Two hangers carry a boat's heave guide on the towing carriage, so four are needed a year.

Heights are from the middle of the lower guide plate, and widths from the hanger's own centreline. The guide has two plates, 8 mm thick, at 0 and 355 mm. Each presents its edge, with three tapped M4 holes at −14, 0 and 14 mm. On its other face the hanger is bolted flat to the carriage by M8 bolts at 32 and 322 mm. The carriage face ends 8 mm below the lower plate's middle, so nothing may stand proud above that. Two M8 × 12 bolts also stand in the hanger at −51 mm, 17 mm to each side.

The boat and guide weigh 163 N, shared by both. Full tow adds up to 290 N up or down on each, and 120 N fore and aft at the lower plate. Room for width is 90 mm. There is spray.

Everything bolts to one flat face or the other, so the hanger is a flat strip with no bends: 6 mm aluminium, 64 × 435 mm, cut by laser and painted.

The guide screws pass through from the carriage side. Their six holes are countersunk, because the carriage lies flat against them. At 6 mm the plate still has over 3 mm of straight hole below each countersink.

Between the carriage bolts a 36 × 250 mm window takes out weight. It leaves two 14 mm strips. With half the weight and the full tow, 82 + 290 = 372 N, they see 372 / (2 × 14 × 6) = 2.2 MPa. The fore-and-aft load acts 32 mm below the lower carriage bolt and puts 120 × 32 / 290 = 13.2 N across the window. Each strip takes half of that and bends over half the window's length: 6.6 × 125 / (6 × 14² / 6) = 4.2 MPa. The strips' pull and push as a pair, 50 mm apart, carries the moment at the window's middle, 145 mm from the upper bolt, and adds 13.2 × 145 / 50 / (14 × 6) = 0.5 MPa, so this load adds about 5 MPa. The total of some 7 MPa is little for aluminium. The window's corners have an 8 mm radius.

The carriage holes are 8.5 mm. The foot runs on to 63 mm below the datum and has two tapped M8 holes for the bolts there, clear of the carriage.

The model, in CadQuery:

```python
"""Hanger. Lies flat here, its foot at y = 0. Two M8 bolts, one above the other, hold its top face to the carriage; two more stand in the tapped holes of its foot."""

import cadquery as cq

SIDES = (1, -1)
BASE_CORNER = 6
GUIDE_LEVELS = (690, 1045)
GUIDE_THICK = 8
WINDOW_CORNER = 8
HANGER_WIDTH = 64
HANGER_THICK = 6
HANGER_FOOT = 631
HANGER_LENGTH = 435
HANGER_PITCH, HANGER_BOLT_X, FOOT_BOLT_Z, CARRIAGE_BOLT_Z, HANGER_WINDOW = (-14, 0, 14), 17, 12, (95, 385), (36, 250)
CLEAR = {3: 3.4, 4: 4.5, 5: 5.5, 8: 8.5}
SUNK_D = {3: 6.9, 4: 9.2}
HANGER_HOLES = [(x, z + GUIDE_THICK / 2 - HANGER_FOOT) for z in GUIDE_LEVELS for x in HANGER_PITCH]
FOOT_BOLTS, CARRIAGE_BOLTS = [(i * HANGER_BOLT_X, FOOT_BOLT_Z) for i in SIDES], [(0, z) for z in CARRIAGE_BOLT_Z]

window = (
    cq.Workplane("XY")
    .center(0, sum(CARRIAGE_BOLT_Z) / 2)
    .rect(*HANGER_WINDOW)
    .extrude(HANGER_THICK)
    .edges("|Z")
    .fillet(WINDOW_CORNER)
)

hanger = (
    cq.Workplane("XY")
    .center(0, HANGER_LENGTH / 2)
    .rect(HANGER_WIDTH, HANGER_LENGTH)
    .extrude(HANGER_THICK)
    .edges("|Z")
    .fillet(BASE_CORNER)
    .cut(window)
    .faces(">Z")
    .workplane(origin=(0, 0, HANGER_THICK))
    .pushPoints(FOOT_BOLTS)
    .hole(8)
    .pushPoints(CARRIAGE_BOLTS)
    .hole(CLEAR[8])
    .pushPoints(HANGER_HOLES)
    .cskHole(CLEAR[4], SUNK_D[4], 90)
)

result = hanger
```
